We need 50,000 a year of the guide that clamps paper in a desk trimmer, leads its blade and leaves the sheet visible. Measure x from mid-bed, y from the cut and z from the bed. It lies between walls 39.3 mm apart and turns on a 2 mm steel pin at x -175, z -1.5. At x 175.5 a 4 mm long spring nose reaches from y -14.2 to -15.7, with a 45 degree underside from z -4.7. The slider's cap, 42 mm long, runs at z 4.8; its keel is 7.8 mm wide, its sprung barbs reach y ±4.4 at z 2.1, and its four runners reach 1 mm down, 5.3 mm from the cut. At both ends the blade, 4 mm wide, must clear paper between fences at x ±154. Card is 0.3 mm thick. Opened, the far end may be bumped with 5 N.

Seeing the sheet calls for a clear plastic, and a bump on a long slotted strip calls for a tough one: polycarbonate, injection moulded in a polished tool. The rail is 364 x 39 mm and 3.5 mm thick. A bump of 5 N x 365 mm gives about 41 MPa.

The slot is 8 mm wide and 358 mm long, so the 42 mm cap travels 316 mm. End walls 1 mm higher than the cap's underside stop it. Beads 1 mm high fit inside the runners, which keep the halves together; 45 degree faces below catch the barbs.

Two ribs below, 2 mm wide and 0.3 mm proud, clamp the paper close to the cut. The ears' eyes are oblong by 0.4 mm, so the rail can rise on card. At the far end, two tapered lugs steer it between the walls, and one carries a hook 7.6 mm long, 3.6 mm more than the nose.

The model, in CadQuery:

```python
"""Rail. Origin: underside, on the cut line, in the middle of the bed and 0.3 mm above it.
BED, RAIL_Z, HINGE_Z, CATCH_Z and HOOK_Z are heights above the table, 10 mm below the bed."""

from math import radians, tan
import cadquery as cq

INCH = 25.4
DRAFT = 1
PLAY = 0.2  # running fits between mouldings
TICK_VEE = (0.35, 0.2)
RAIL_INCH, RAIL_MM = {1: 2.5, 2: 3.5, 4: 4.5, 8: 5.5}, {1: 2.5, 5: 4, 10: 6}  # every so many ticks: their length
LENGTH = 360
BED = 10
FENCE_X = 154  # the bed takes a 12 inch sheet (304.8) and A4 (297)
RAIL_X0, RAIL_X1, RAIL_W, RAIL_R, END_T = -180.5, 183.5, 39, 1.5, 3
RAIL_T, END_H, REBATE_W, REBATE_H = 3.5, 2, 10.4, 2.5
BEAD_Y, BEAD_H, BEAD_SLOPE, CLAMP_W, CLAMP_H = 5.2, 1, 75, 2, 0.3
BEAD_FOOT = BEAD_Y + BEAD_H / tan(radians(BEAD_SLOPE))
RAIL_Z = BED + CLAMP_H
SLOT_X0, SLOT_X1, SLOT_W = RAIL_X0 + END_T, RAIL_X1 - END_T, 8
HEART_L, HEART_W, PETAL_R, PETAL_RIM = 10, 6, 2.2, 1.3
INNER_PETAL = [(-1.5, 2), (6, 2), (6, 10), (3, 12.5), (-1.5, 12.5)]
OUTER_PETAL = [(2.5, 0.5), (12.5, 0.5), (11, 6.5), (6, 10), (2.5, 5.5)]
TAB_T, INNER_PETAL_H, OUTER_PETAL_H = 1.8, 2.5, 3
HINGE_X = -175
HINGE_Z = 8.5
HINGE_ROOM = 6
HEEL_R = 3  # the rail's end clears the table as it folds back, also with the eyes' play taken up
EAR_T, EAR_R, FLOAT = 3, 4, 0.4  # oblong eyes let the shut rail ride on card
PIN_D = 2
LUG_X0, LUG_X1, LUG_T, LUG_LEAD, LUG_SLOPE = 171.5, 179.5, 3.5, 2.5, 30
CATCH_Z = 5.3
CATCH_H = 4.5
CATCH_OUT = 1.5
CATCH_LAND = 0.4
CATCH_GAP = 0.3
CATCH_X, HOOK_Z = (LUG_X0 + LUG_X1) / 2, CATCH_Z + CATCH_OUT + CATCH_GAP  # on a sheet, the sloping faces press the rail down


def span(x0, x1, y0, y1, z0, z1):
    """A box between three pairs of sides."""
    return cq.Workplane("XY").box(x1 - x0, y1 - y0, z1 - z0, centered=False).translate((x0, y0, z0))


def engrave_scale(zero, across, pitch, numbers, lengths, section=TICK_VEE):
    """Ticks counted along x from the point zero, running to +y or -y (across = 1 or -1);
    lengths = {every so many ticks: their length}."""
    (wide, deep), ticks = section, []
    for every, length in lengths.items():
        tick = (
            cq.Workplane("XZ", origin=zero)
            .polyline([(0, -deep), (wide, deep), (-wide, deep)])
            .close()
            .extrude(-across * length)
            .val()
        )
        ticks += [
            tick.moved(cq.Location((n * pitch, 0, 0)))
            for n in numbers
            if max(k for k in lengths if n % k == 0) == every
        ]
    return cq.Compound.makeCompound(ticks)


half, drop = RAIL_W / 2, HINGE_Z - RAIL_Z
top = RAIL_T + END_H

plan = cq.Sketch().rect(RAIL_X1 - RAIL_X0, RAIL_W).vertices().fillet(RAIL_R)
rail = (
    cq.Workplane("XY", origin=((RAIL_X0 + RAIL_X1) / 2, 0, 0))
    .placeSketch(plan)
    .extrude(top, taper=DRAFT)
)
# rounded at the hinge end
heel = span(RAIL_X0, LENGTH, -RAIL_W, RAIL_W, 0, top).edges("<X and >Z").fillet(HEEL_R)
rail = rail.intersect(heel)
# the end walls stay higher, and stop the slider
rail = rail.cut(span(SLOT_X0, SLOT_X1, -RAIL_W, RAIL_W, RAIL_T, top))

# the slot's edges are beads for the slider's runners
beads = (
    cq.Workplane("YZ", origin=(SLOT_X0, 0, 0))
    .polyline([
        (-BEAD_FOOT, RAIL_T),
        (BEAD_FOOT, RAIL_T),
        (BEAD_Y, RAIL_T + BEAD_H),
        (-BEAD_Y, RAIL_T + BEAD_H),
    ])
    .close()
    .extrude(SLOT_X1 - SLOT_X0)
)
# slot
shoulder = REBATE_H - (REBATE_W - SLOT_W) / 2
slot = (
    cq.Workplane("YZ", origin=(SLOT_X0, 0, 0))
    .polyline([
        (-REBATE_W / 2, -REBATE_H),
        (REBATE_W / 2, -REBATE_H),
        (REBATE_W / 2, shoulder),
        (SLOT_W / 2, REBATE_H),
        (SLOT_W / 2, top),
        (-SLOT_W / 2, top),
        (-SLOT_W / 2, REBATE_H),
        (-REBATE_W / 2, shoulder),
    ])
    .close()
    .extrude(SLOT_X1 - SLOT_X0)
)
rail = rail.union(beads).cut(slot)

# the rail rests on two ribs, which clamp the sheet beside the blade
rib = span(-FENCE_X, FENCE_X, REBATE_W / 2, REBATE_W / 2 + CLAMP_W, -CLAMP_H, 0)
rail = rail.union(rib).union(rib.mirror("XZ"))

# hinge ears
ear_x1 = HINGE_X + HINGE_ROOM
ear_plan = cq.Sketch().rect(EAR_T, ear_x1 - RAIL_X0).vertices(">X and <Y").fillet(RAIL_R)
cheek = (
    span(RAIL_X0, HINGE_X + EAR_R, 0, RAIL_W, drop - EAR_R, 0)
    .edges("|Y and <Z")
    .fillet(EAR_R)
)
ear = (
    cq.Workplane("YX", origin=((RAIL_X0 + ear_x1) / 2, half - EAR_T / 2, 0))
    .placeSketch(ear_plan)
    .extrude(RAIL_Z, taper=DRAFT / 2)
    .intersect(cheek)
)
# their eyes
eyes = (
    cq.Workplane("XZ", origin=(HINGE_X, 0, drop - FLOAT / 2))
    .slot2D(FLOAT + PIN_D + PLAY, PIN_D + PLAY, 90)
    .extrude(RAIL_W, both=True)
)
rail = rail.union(ear).union(ear.mirror("XZ")).cut(eyes)

# two tapered lugs steer the rail between the lands
tip = HOOK_Z - CATCH_H - RAIL_Z
lead = (
    cq.Workplane("YZ", origin=(LUG_X0, 0, 0))
    .polyline([
        (half - LUG_LEAD, tip),
        (half, tip),
        (half, tip + LUG_LEAD / tan(radians(LUG_SLOPE))),
    ])
    .close()
    .extrude(LUG_X1 - LUG_X0)
)
lug = (
    cq.Workplane("YX", origin=(CATCH_X, half - LUG_T / 2, 0))
    .rect(LUG_T, LUG_X1 - LUG_X0)
    .extrude(-tip, taper=DRAFT / 2)
    .cut(lead)
)
# latch hook: a face at 45 degrees that lets go when it is pulled, and a lead-in
hook = (
    cq.Workplane(cq.Plane((CATCH_X, LUG_T - half, HOOK_Z - RAIL_Z), (0, 1, 0), (-1, 0, 0)))
    .polyline([
        (-0.5, 0),
        (0, 0),
        (CATCH_OUT, CATCH_OUT),
        (CATCH_OUT, CATCH_OUT + CATCH_LAND),
        (0, CATCH_H),
        (-0.5, CATCH_H),
    ])
    .close()
    .extrude((LUG_X1 - LUG_X0) / 2 - PLAY, both=True)
)
rail = rail.union(lug).union(lug.mirror("XZ")).union(hook)

# lift tab: four dished petals round a heart
rail = rail.union(span(SLOT_X1, RAIL_X1 + HEART_L, -HEART_W / 2, HEART_W / 2, 0, TAB_T))
for outline, height in ((INNER_PETAL, INNER_PETAL_H), (OUTER_PETAL, OUTER_PETAL_H)):
    petal = (
        cq.Workplane("XY", origin=(RAIL_X1, 0, 0))
        .placeSketch(cq.Sketch().polygon([*outline, outline[0]]).vertices().fillet(PETAL_R))
        .extrude(height)
    )
    dish = (
        petal.faces(">Z")
        .wires()
        .toPending()
        .offset2D(-PETAL_RIM)
        .extrude(TAB_T - height, combine=False)
        .cut(span(SLOT_X1, RAIL_X1, -half, half, 0, top))
    )
    rail = rail.union(petal).union(petal.mirror("XZ")).cut(dish).cut(dish.mirror("XZ"))

rail = rail.cut(engrave_scale((-FENCE_X, half, RAIL_T), -1, INCH / 8, range(97), RAIL_INCH))  # 12 inches
rail = rail.cut(engrave_scale((-FENCE_X, -half, RAIL_T), 1, 1, range(306), RAIL_MM))  # 305 mm

result = rail
```
